- Job: ties the two end plates of a lift's frame together and keeps them parallel, well above the aluminium base plate that joins them at the foot.
- The plates' inner faces are 239 mm apart, set by the base plate's length.
- Each plate has a 12 H7 seat, 3 mm deep, on the rod's axis. Behind it an M6 screw comes through, reaching up to 9.5 mm past the inner face.
- Flat covers lie 10 mm from the axis, above and on one side.
- Worst pull: 700 N, when the carriage runs onto its end stop.
- Clean-room air, near room temperature.
- Two in each lift, 400 a year.

Length matters more than strength here: the shoulders must stand exactly as far apart as the base plate's ends. I use 6061-T6, which grows with heat as the aluminium base does.

Drawn 17 mm bar keeps its outside as it comes and clears the covers by 1.5 mm. Only the ends are turned. Each has a spigot 0.03 mm under its 12 mm seat and 2.6 mm long, so it centres the rod but never touches the seat's floor. The shoulders bear on the plates, 239 mm apart.

An M6 thread, 15 mm deep, goes into each end. The weakest section is the spigot round that thread, 84 mm², and 700 N gives 8 MPa there.

CAD program (build123d, mm):

```python
"""Tie rod."""

import math
from build123d import *

EDGE = 0.5  # chamfer on outlines and lead-ins
FIT = 0.03  # a spigot is this much under its H7 seat
DRILL_POINT = 118
PITCH = {3: 0.5, 4: 0.7, 5: 0.8, 6: 1, 8: 1.25, 10: 1, 16: 1.5}  # thread size: pitch; M10 x 1 and M16 x 1.5 are fine threads
PLATE_T = 19
FLANGE_X = 258
SPAN = FLANGE_X - PLATE_T
ROD_D = 17
ROD_SEAT_D = 12
ROD_SPIGOT_L = 2.6
ROD_THREAD = 15
X = Vector(1, 0, 0)
Y = Vector(0, 1, 0)


def facing(normal, level, points):
    """Places on a face that looks along normal, at that coordinate; points give the other two, in x, y, z order."""
    k = [abs(v) for v in normal].index(1)
    return [Plane((*p[:k], level, *p[k:]), x_dir=Y if k == 0 else X, z_dir=normal).location for p in points]


def sink(*steps):
    """Cuts a round hole of (radius, depth) steps at each current location."""
    section = Face(Wire.make_polygon([(0, 0, 0), *((r, 0, -depth) for r, depth in steps), *([(0, 0, -steps[-1][1])] if steps[-1][0] else [])]))
    add(Solid.revolve(section, 360, Axis.Z), mode=Mode.SUBTRACT)


def point_length(d):
    return d / 2 / math.tan(math.radians(DRILL_POINT / 2))


def core_hole(m, thread):
    """Tap drill, and its depth at full diameter."""
    return round(m - PITCH[m], 1), thread + 2 * PITCH[m]


def tapped(m, thread):
    d, depth = core_hole(m, thread)
    sink((m / 2, 0), (m / 2, thread), (d / 2, thread), (d / 2, depth), (0, depth + point_length(d)))


def outline(corners):
    """A face from (u, v) or (u, v, radius) corners."""
    with BuildSketch() as sketch:
        with BuildLine():
            Polyline(*(c[:2] for c in corners), close=True)
        make_face()
        for u, v, radius in (c for c in corners if len(c) > 2):
            fillet(sketch.vertices().sort_by_distance((u, v, 0))[0], radius)
    face = sketch.sketch.face()
    return face if face.normal_at().Z > 0 else -face


def turned(profile, axis=Axis.X, mode=Mode.ADD):
    """Revolves a closed profile of (place along the axis, diameter)."""
    flat = outline([(s, d / 2, *rest) for s, d, *rest in profile])
    revolve(flat if axis == Axis.X else Plane.ZX * flat, axis, mode=mode)


ROD_END = [(0, ROD_SEAT_D - FIT - 2 * EDGE), (EDGE, ROD_SEAT_D - FIT), (ROD_SPIGOT_L, ROD_SEAT_D - FIT), (ROD_SPIGOT_L, ROD_D - 2 * EDGE), (ROD_SPIGOT_L + EDGE, ROD_D)]
ROD_L = SPAN + 2 * ROD_SPIGOT_L

with BuildPart() as rod:
    turned([(0, 0), *ROD_END, *((ROD_L - s, d) for s, d in reversed(ROD_END)), (ROD_L, 0)])
    with Locations(facing(-X, 0, [(0, 0)]), facing(X, ROD_L, [(0, 0)])):
        tapped(6, ROD_THREAD)

result = rod.part
```
